Two of these bridge a pair of fixed contacts in an under-oil switch, one on each side, and share 200 A. They swing 56° about a rotor to break the circuit at both ends.

From the rotor's axis:
- The contacts are 6 mm thick copper tongues that begin at 49 mm. Their mountings begin at 65 mm.
- The rotor is an 18 mm square with corners rounded to 23.8 mm.
- Two 4 mm slotted spring pins (ISO 8752) at 28 mm, on opposite sides, do the driving. They are pressed into a plate between the blades, and their free ends can be up to 4.6 mm across.
- At each end an arcing tip, 16 mm long and 4 mm thick, is brazed along one edge from 44 to 60 mm.

A spring round the rotor presses the pair together with 110 N. Each blade must settle on both tongues by itself, even if they aren't quite level, and a fault's current must not weld it. Four per transformer, 4,000 a year.

The blade has to conduct, stay springy next to a brazed joint, and find its own seat. CuCr1Zr keeps its strength at brazing heat far better than plain copper, which would go soft beside the tips. It is laser cut from 4 mm sheet, then silver plated for the contact faces.

Each end is slit 3 mm wide from 35 mm outwards. That makes two fingers 6.5 mm wide, which touch separately and split a fault's current. Each presses with about 110/4 = 28 N.

The narrowest section is at the pin holes: (16 − 4.8) × 4 = 45 mm², so 100 A gives 2.2 A/mm².

The middle opening has 0.4 mm a side round the rotor's square, which lets the blade tilt. The pin holes are 4.8 mm. Holes of 4.3 mm would clear the pins' nominal 4 mm, but would be up to 0.3 mm too small for their free ends, on which the blade could jam instead of finding its seat. The pins still take up the drive before the square touches: after 0.4 mm at most at 28 mm, or 0.8°, where the square allows nearly 3°.

At 126 mm long, it laps 14 mm over each tongue and clears the mountings by nearly 2 mm as it swings. A 38 mm hub makes up for the metal lost to the opening.

The part in CadQuery (millimetres):

```python
"""Switch blade. Two of them pinch the fixed contacts and break at both ends. They float on the two driving pins; each end is slit into two fingers, which share a fault's current"""

import cadquery as cq

ROTOR_D = 23.8
ROTOR_FLATS = 18
BLADE_T = 4
BLADE_W = 16
BLADE_R = 63
BLADE_HUB_D = 38
BLADE_SLIT = 3
BLADE_SLIT_FROM = 35
BLADE_TIP_FROM = 44
BLADE_TIP_L = 16
DRIVE_PIN_R = 28
DRIVE_PIN_HOLE = 4.8  # clears the spring pins' free ends, up to 4.6 across


def rotor_square(play):
    """The rotor's square with its rounded corners, larger by the play."""
    return (
        cq.Sketch()
        .circle((ROTOR_D + play) / 2)
        .rect(ROTOR_FLATS + play, ROTOR_FLATS + play, mode="i")
    )


seat = cq.Workplane("XY").placeSketch(rotor_square(0.8)).extrude(BLADE_T)
hub = cq.Workplane("XY").circle(BLADE_HUB_D / 2).extrude(BLADE_T)
blade = (
    cq.Workplane("XY")
    .box(2 * BLADE_R, BLADE_W, BLADE_T, centered=(True, True, False))
    .edges("|Z")
    .fillet(BLADE_R - BLADE_TIP_FROM - BLADE_TIP_L)
    .union(hub)
    .cut(seat)
    .pushPoints([(-DRIVE_PIN_R, 0), (DRIVE_PIN_R, 0)])
    .circle(DRIVE_PIN_HOLE / 2)
    .cutBlind(BLADE_T)
    .pushPoints([(-BLADE_R, 0), (BLADE_R, 0)])
    .slot2D(2 * (BLADE_R - BLADE_SLIT_FROM), BLADE_SLIT)
    .cutBlind(BLADE_T)
)

result = blade
```
